- Job: the cover over an underwater vehicle's electronics, closed at the stern. The depot must be able to draw it off by hand, without disturbing any cable.
- Datum: the inner end face of the fixed front cap; aft is positive.
- Cap: a spigot 49.9 mm across from -11 to 0, with two O-rings of 2 mm cord in grooves between -8.2 and -1.6. Ahead of it is a face 53 across, with M3 bolts on radius 30.5 at 40, 140, 220 and 320 degrees. Two more M3 screws on that radius, at 0 and 180 degrees, hold the cap itself; their heads, 5.5 across, stand from -11 to -8 and must stay clear.
- Boards and wires reach 78 aft; the boards' corners are 23.4 from the axis.
- A test plug is needed at the stern: M8 x 1, flange 13 across, head 8 high and 9 across flats. An O-ring of 6.5 x 2 seals under its flange.
- Outside pressure 1.5 MPa. Knocks of 100 N on the stern, from behind or the side.
- Salt water; 80 a year.

A tube with a separate end cap would need more seals and bolts. At 80 a year I would rather bore the can from solid 6061, mill its four lugs from a full flange and anodise it.

The bore is 50, which clears the boards, and ends 80 aft of the datum. The wall is 1.5: 1.5 x 26.5 / 1.5 = 26.5 MPa, far below yield. Collapse comes first in thin tubes, but even an endless one of this section holds until 2 x 69,000 x (1.5 / 51.5)³ / 0.89 = 3.8 MPa.

The mouth opens to 51.6 on a taper, so the O-rings slide in uncut, and no hole crosses their path.

The end wall is 5 thick and takes the test plug. With that plug out, air gets in and the can comes off by hand. A tapered collar, 9 high with a 16 mm pocket, stands 1 beyond the plug's head, so a knock from astern lands on the collar.

The part in CadQuery (millimetres):

```python
"""Hull can."""

from math import acos, cos, degrees, radians, sin
import cadquery as cq

HULL_D = 53
HULL_BORE = 50
HULL_L = 80
GROOVE_DEPTH = 1.5
PORT_D = 8
PORT_SEAT_D = 11.5
PORT_SEAT = GROOVE_DEPTH
PORT_HEAD = 8
CAP_T = 15
HULL_SPIGOT = 11
HULL_BOLT_R, HULL_LUG_R, HULL_LUG_T, HULL_LUG_BLEND = 30.5, 4, CAP_T - HULL_SPIGOT, 5.5
CAN_BOLT_ANGLES = (40, 140, 220, 320)
CAN_END, VENT_GUARD, VENT_POCKET = HULL_L + 5, PORT_HEAD + 1, 16  # a collar stands round the vent plug, and takes knocks from astern
CAN = [(HULL_D, -HULL_SPIGOT), (HULL_D, CAN_END - 2), (HULL_D - 4, CAN_END, 2), (30, CAN_END), (21, CAN_END + VENT_GUARD)]
CAN_BORE = [(HULL_BORE + 1.6, -HULL_SPIGOT), (HULL_BORE, 2.4 - HULL_SPIGOT), (HULL_BORE, HULL_L)]  # the O-rings cross no hole


def polar(r, angle):
    return r * cos(radians(angle)), r * sin(radians(angle))


def lugged(d, rod_r, lug_r, angles, blend):
    """The outline of a round flange with lugs for tie rods or bolts, blended into it."""
    reach = d / 2 + blend
    spread = degrees(acos((reach ** 2 + rod_r ** 2 - (lug_r + blend) ** 2) / (2 * reach * rod_r)))
    outline = cq.Workplane("XY", origin=(0, 0, -HULL_SPIGOT)).moveTo(*polar(d / 2, angles[0] - spread))
    for at, following in zip(angles, [*angles[1:], angles[0]]):
        lug = cq.Vector(*polar(rod_r, at))
        ends = []
        for side in (-1, 1):  # the two flanks of a lug
            end = lug + (cq.Vector(*polar(reach, at + side * spread)) - lug).normalized() * lug_r
            ends.append((end.x, end.y))
        outline = (
            outline.radiusArc(ends[0], blend)
            .threePointArc(polar(rod_r + lug_r, at), ends[1])
            .radiusArc(polar(d / 2, at + spread), blend)
            .radiusArc(polar(d / 2, following - spread), -d / 2)
        )
    return outline.close()


def turn(outline):
    """The solid turned about the z axis from an outline of (diameter, z, radius of the arc that ends there)."""
    section = cq.Workplane("XZ").moveTo(0, outline[0][1])
    for d, z, *arc in outline:
        if arc:
            section = section.radiusArc((d / 2, z), -arc[0])
        else:
            section = section.lineTo(d / 2, z)
    return section.lineTo(0, outline[-1][1]).close().revolve(360, (0, 0), (0, 1))


flange = (
    lugged(HULL_D, HULL_BOLT_R, HULL_LUG_R, CAN_BOLT_ANGLES, HULL_LUG_BLEND)
    .pushPoints([polar(HULL_BOLT_R, a) for a in CAN_BOLT_ANGLES])
    .circle(3.4 / 2)
    .extrude(HULL_LUG_T)
)

end = cq.Workplane("XY", origin=(0, 0, CAN_END))
vent_pocket = end.circle(VENT_POCKET / 2).extrude(VENT_GUARD)
port = end.circle(PORT_D / 2).extrude(-(CAN_END - HULL_L))
port_seat = end.circle(PORT_SEAT_D / 2).extrude(-PORT_SEAT)

result = (
    turn(CAN)
    .union(flange)
    .cut(turn(CAN_BORE))
    .cut(vent_pocket)
    .cut(port)
    .cut(port_seat)
)
```
